A pump's user fits a thermal switch that trips when cooling water fails. This piece is the switch's seat on the cooling coil, and it must pass the coil's temperature on quickly.

- The coil is copper tube, 8 mm outside, wound on a barrel. Its outer face lies 65.25 mm from the barrel's axis.
- Two neighbouring turns are available, 17.5 mm apart between centres.
- The switch needs a flat face and two M3 screws, 30 mm apart, square to the barrel's axis. Screw ends must not touch the tubes.
- Load: the switch's own weight.
- The seat is fitted for good after the coil is on.
- 200 are needed a year.

Heat must flow from round tubes to a flat switch, so the pad is copper, like the coil, and is brazed to it. It is milled from bar, 42 x 25 x 8 mm.

The underside is hollowed to a radius of 65.35, which is 0.1 mm more than the coil's outer face, so braze fills the joint along both turns. At 25 mm wide it covers the crests of both tubes, which lie 8.75 mm either side of its middle. The metal is 4.65 mm thick at the centre, a short path for the heat, and grows to 8 mm at the ends.

The two M3 holes, 3 mm across the thread, stand 30 mm apart on the centreline. That puts them over the gap between the turns, and a screw that comes through has about 3 mm to the tube on either side.

The part in CadQuery (millimetres):

```python
"""Switch pad. Seat for the host machine's water-failure switch, hollowed to lie on two turns.

Drawn upside down: the switch's flat face lies on z = 0, and the barrel's axis runs along y at z = 70.
"""

import cadquery as cq

BARREL_D = 114.3
COIL_D = 8
COIL_R = (BARREL_D + COIL_D) / 2 + 0.1
PAD_L = 42
PAD_W = 25
PAD_T = 8
PAD_HOLES = 30
PAD_TOP = 70
PAD_R = COIL_R + COIL_D / 2 + 0.1

bore = (
    cq.Workplane("XZ", origin=(0, 0, PAD_TOP))
    .circle(PAD_R)
    .extrude(PAD_W, both=True)
)

result = (
    cq.Workplane("XY")
    .box(PAD_L, PAD_W, PAD_T, centered=(True, True, False))
    .cut(bore)
    .faces("<Z")
    .workplane(origin=(0, 0, 0))
    .rarray(PAD_HOLES, 1, 2, 1)
    .hole(2 * 1.5)
)
```
